This part joins a mower's cutting disc to its motor shaft. It turns at 3,000 rpm in both directions, with 0.36 N m at peak, among wet clippings. The disc must run true and must not work loose.

z = 0 is the disc's upper face, and z points up to the motor. The shaft is 8 mm and ends at z = 0. It has an M4 thread in its end and a flat, 3.5 mm from the axis, over its last 7.5 mm.

The disc is 3 mm thick with a 14.2 mm centre hole. Three M4 x 10 screws come from below at radius 16.5, at 30°, 150° and 270°.

Above, a fixed spigot of 21 mm diameter, which holds the shaft's seal, ends at z = 9. Four screw heads hang down to z = 10.9 between radius 15 and 23. Help the seal by keeping grass away from it. 30,000 a year.

True running comes first, so the hub is turned from 6061 aluminium, with the disc's seat and its 14 mm pilot cut in one chucking. The bore opens on the other side, so it is cut first, together with the 42 mm outside. Soft jaws, bored in place, then grip that outside while seat and pilot are cut, which keeps them true to the shaft.

It is 42 mm across and 8 mm thick. The disc screws reach 7 mm into it, which gives a sound thread in aluminium. The 8 mm bore is blind: its floor lies at z = 0, inside the pilot, and is 2.5 mm thick. An M4 screw through the floor draws it against the end of the shaft, so the height is fixed without measuring.

A set screw on the shaft's flat takes the torque in both directions. It enters from the side at z = 4 and 90°, midway between two of the disc screws. The set screw, the end screw and the three disc screws all go in with thread lock, because vibration and reversing would otherwise work them loose.

On top stands a ring from radius 11.3 to 13.3, 4 mm high. It surrounds the fixed spigot with 0.8 mm of air, so clippings have to climb over it to reach the seal. It also stays inside the four screw heads.

CAD program (FreeCAD, mm):

```python
"""Disc hub. z = 0 is the face on which the disc sits, and the floor that an end screw draws against the shaft. The set screw, toward +y, takes the torque."""

import math
import FreeCAD as App
import Part
from FreeCAD import Vector

CLEAR_4 = 4.5
CUT_HIGH = 60
SPINDLE_D = 8
HUB_D, HUB_Z, HUB_T, HUB_PILOT, HUB_PCD, SET_SCREW_Z = 42, CUT_HIGH + 8, 8, 14, 33, CUT_HIGH + 12
HUB_PILOT_H = 2.5
SET_SCREW_R = 13
LABYRINTH = (11.3, 13.3, 4)  # inner and outer radius, height


def section(points):
    """A sketch (radius, height) to revolve about Z."""
    return Part.Face(Part.makePolygon([Vector(r, 0, z) for r, z in points + points[:1]]))


r0, r1, h = LABYRINTH
r, bore, pilot = HUB_D / 2, SPINDLE_D / 2, HUB_PILOT / 2
hub = section([(bore, 0), (CLEAR_4 / 2, 0), (CLEAR_4 / 2, -HUB_PILOT_H), (pilot - 0.5, -HUB_PILOT_H), (pilot, 0.5 - HUB_PILOT_H), (pilot, 0), (r, 0), (r, HUB_T), (r1, HUB_T), (r1, HUB_T + h), (r0, HUB_T + h), (r0, HUB_T), (bore + 0.5, HUB_T), (bore, HUB_T - 0.5)]).revolve(Vector(0, 0, 0), Vector(0, 0, 1), 360)
for angle in (30, 150, 270):
    a = math.radians(angle)
    hub = hub.cut(Part.makeCylinder(4 / 2, HUB_T, Vector(HUB_PCD / 2 * math.cos(a), HUB_PCD / 2 * math.sin(a), 0)))
z = SET_SCREW_Z - HUB_Z
hub = hub.cut(Part.makeCylinder(4 / 2, r, Vector(0, 0, z), Vector(0, 1, 0)))
hub = hub.cut(Part.makeCylinder(4.5 / 2, r + 1 - SET_SCREW_R, Vector(0, SET_SCREW_R, z), Vector(0, 1, 0)))

result = hub
Part.show(result)
```
